One person has to draw the battery out of a driverless tug at its tail and push it home again without looking. This part carries it; 600 a year.

The datum is the runners' sliding face and, lengthwise, the drive axle. The two runners are 20 wide, lie 110 either side and stand 6 above the frame's floor. The battery is 262 wide, 340 long and weighs 19 kg. It lies from 95 to 435, with four M6 threads in its sole on 140 x 280. Frame webs leave 280 between them. On each, a hold-down rail begins 31 up and stands 6 proud.

A 6 mm plunger pin enters from the left web at 425, 19 up. It must stop the battery when it is drawn 270. The frame ends at 461, with M6 threads at 163 either side, 94 up, to lock the tray. The tail cover hangs on two M5 standoffs, 88 either side and 11 up.

Drawn out, the tray lifts its inner end against the rails with about 300 N.

A folded channel gives the sole a stiff edge and the hold-down rails something to hold. Sheet steel of 3 mm, laser-cut, folded and zinc plated, does both and needs no tool of its own.

The tray is 276 wide, which leaves 2 mm to each web. Its sides are 30 high and run 1 mm under the rails. The sole runs on past them as a nose that narrows by 14 mm a side, so it finds its way between the webs.

In the left side a slot 8 high lets the plunger's pin travel. Its ends are 272 apart between centres, so the pin meets the end when the tray is drawn about 270.

The tail end folds up into a plate 125 high. It widens above the channel to reach the two locking screws, and has a 110 x 28 hand hold. Two 5.5 mm holes low in it take the cover's standoffs. Their edges lie only 2.25 mm above the bend, where folding would pull a laser-cut hole out of round, so these two are drilled after folding. The battery is screwed on through four 6.6 mm holes from below.

The model, in CadQuery:

```python
"""Battery tray. Its origin is under its sole. The tapered nose leads it between the webs; the end plate has a hand hold and is screwed to the frame's end."""

import cadquery as cq

CLEARANCE = 25
FLAT_SCREW_X, FLAT_SCREW_Z = 88, 47
PLATE_T = 5
FLOOR_Z = CLEARANCE + PLATE_T
END_Y = 461
RUNNER_T = 6
SLED_W, SLED_T, SLED_SIDE, SLED_END_H, SLED_Y, SLED_NOSE_Y, SLED_LEAD, LATCH_X, LATCH_Z = 276, 3, 30, 125, 104, 70, 14, 163, 130
BATTERY_Y = 265
BATTERY_HOLES = (140, 280)
SLED_Z = FLOOR_Z + RUNNER_T
CATCH_Y, CATCH_Z, CATCH_D, DRAW = 425, 55, 6, 270  # an index plunger stops the tray when it is drawn so far
SIDES = (1, -1)
CLEAR = {3: 3.4, 4: 4.5, 5: 5.5, 6: 6.6, 8: 9, 10: 11}  # clearance holes


def mirrored(half):
    """The corners of an outline that is symmetric about x = 0."""
    return [*half, *[(-x, y) for x, y in half[::-1] if x]]


def block(width, y0, y1, z0, z1):
    """A block that is centred on x = 0."""
    return cq.Workplane("XY", origin=(0, y0, z0)).box(width, y1 - y0, z1 - z0, centered=(True, False, False))


half, r, end = SLED_W / 2, 2 * SLED_T, END_Y + SLED_T

channel = (
    block(SLED_W, SLED_Y, END_Y - 20, 0, SLED_SIDE)
    .edges("|Y and <Z").fillet(r)
    .cut(block(SLED_W - 2 * SLED_T, SLED_Y, END_Y - 20, SLED_T, SLED_SIDE).edges("|Y and <Z").fillet(r - SLED_T))
)

nose = (
    cq.Workplane("XY")
    .polyline(mirrored([(half - SLED_LEAD, SLED_NOSE_Y), (half, SLED_Y - 10), (half, SLED_Y - 4), (half - r - SLED_T, SLED_Y - 4), (half - r - SLED_T, SLED_Y)]))
    .close()
    .extrude(SLED_T)
    .edges("|Z").filter(lambda e: e.Center().y < SLED_Y - 7).fillet(5)
)

bend = (
    block(2 * (half - 12), END_Y - 20, end, 0, 25)
    .edges("|X and >Y and <Z").fillet(r)
    .cut(block(2 * (half - 12), END_Y - 20, END_Y, SLED_T, 25).edges("|X and >Y and <Z").fillet(r - SLED_T))
)

end_plane = cq.Plane(origin=(0, end, 0), xDir=(1, 0, 0), normal=(0, -1, 0))
end_plate = (
    cq.Workplane(end_plane)
    .polyline(mirrored([(half - 12, 25), (LATCH_X + 12, LATCH_Z - SLED_Z - 20), (LATCH_X + 12, SLED_END_H)]))
    .close()
    .extrude(SLED_T)
    .edges("|Y").edges("<X or >X").fillet(10)
)

catch = (  # for the catch
    cq.Workplane("YZ", origin=(half, 0, 0))
    .center(CATCH_Y - DRAW / 2 + 1, CATCH_Z - SLED_Z)
    .slot2D(DRAW + CATCH_D + 4, CATCH_D + 2)
    .extrude(-SLED_T)
)
hand_hold = cq.Workplane(end_plane).center(0, SLED_END_H - 30).slot2D(110, 28).extrude(SLED_T)
latch_holes = (
    cq.Workplane(end_plane)
    .pushPoints([(s * LATCH_X, LATCH_Z - SLED_Z) for s in SIDES])
    .circle(CLEAR[6] / 2)
    .extrude(SLED_T)
)
flat_holes = (
    cq.Workplane(end_plane)
    .pushPoints([(s * FLAT_SCREW_X, FLAT_SCREW_Z - SLED_Z) for s in SIDES])
    .circle(CLEAR[5] / 2)
    .extrude(SLED_T)
)
battery_holes = (
    cq.Workplane("XY", origin=(0, BATTERY_Y, 0))
    .rarray(*BATTERY_HOLES, 2, 2)
    .circle(CLEAR[6] / 2)
    .extrude(SLED_T)
)

result = (
    channel.union(nose)
    .union(bend)
    .union(end_plate)
    .cut(catch)
    .cut(hand_hold)
    .cut(latch_holes)
    .cut(flat_holes)
    .cut(battery_holes)
)
```
